The back frame of a folding deck chair needs a crossbar at the head, which carries one end of the cloth seat, and another near the front feet. One piece is to do both jobs.

From the bar's mid-length:

- The side rails' inner faces are 241.6 mm to each side.
- Each rail has a square-cornered mortise, 30.1 mm along the rail, 14 mm across it and 16 mm deep, for a glued joint.
- Cloth 420 mm wide is wrapped round the middle and held by staples with 14 mm legs, driven square to the rails' length.
- The cloth pulls with up to 1500 N, mostly along the rails. It leaves from one face, about 12 mm off the axis, and so twists the bar.

The chair stands out in sun and showers. It takes 80 of these for every 40 chairs, 40,000 a year.

The pull runs along the rails, so the bar's wide side should too. A beech strip 30 x 20 mm, loaded across its 30 mm, sees 1500 N x (2 x 483 - 420) mm / 8 = 102 N·m, or about 35 MPa. The 20 mm thickness also swallows the 14 mm staple legs.

Twist comes to 1500 N x 12 mm / 2 = 9 N·m at each end. Round tenons would resist it by glue alone, so these are rectangular: 30 x 13.9 mm and 15 mm long, with 900 mm² of glue face on the two broad sides. That leaves 0.1 mm for glue and 1 mm at the bottom of the mortise.

The long edges are rounded to 3 mm so that they do not cut the cloth. Sawing 3.05 mm off each broad face to form the tenon removes that rounding, so the tenon comes out square with no further cut. The strip lies flat while a disc cuts both ends.

The part in CadQuery (millimetres):

```python
"""Back bar."""

import cadquery as cq

RAIL_T = 20
EDGE_R = 3
BAR_W = 30
BAR_T = 20
TENON_T, TENON_L = 14, 15  # square and as wide as the bar, because the wrapped sling twists it
GLUE_GAP = 0.1
WASHER_T = 1.6
LAYER = RAIL_T + WASHER_T  # a washer lies between the frames
SEAT_W = 440  # clear width of the seat frame, which sits between the back frame's rails
BACK_W = SEAT_W + 2 * LAYER
length = BACK_W

bar = cq.Workplane("XY").box(BAR_W, BAR_T, length).edges("|Z").fillet(EDGE_R)
tenons = cq.Workplane("XY").box(BAR_W, TENON_T - GLUE_GAP, length + 2 * TENON_L)

result = bar.union(tenons)
```
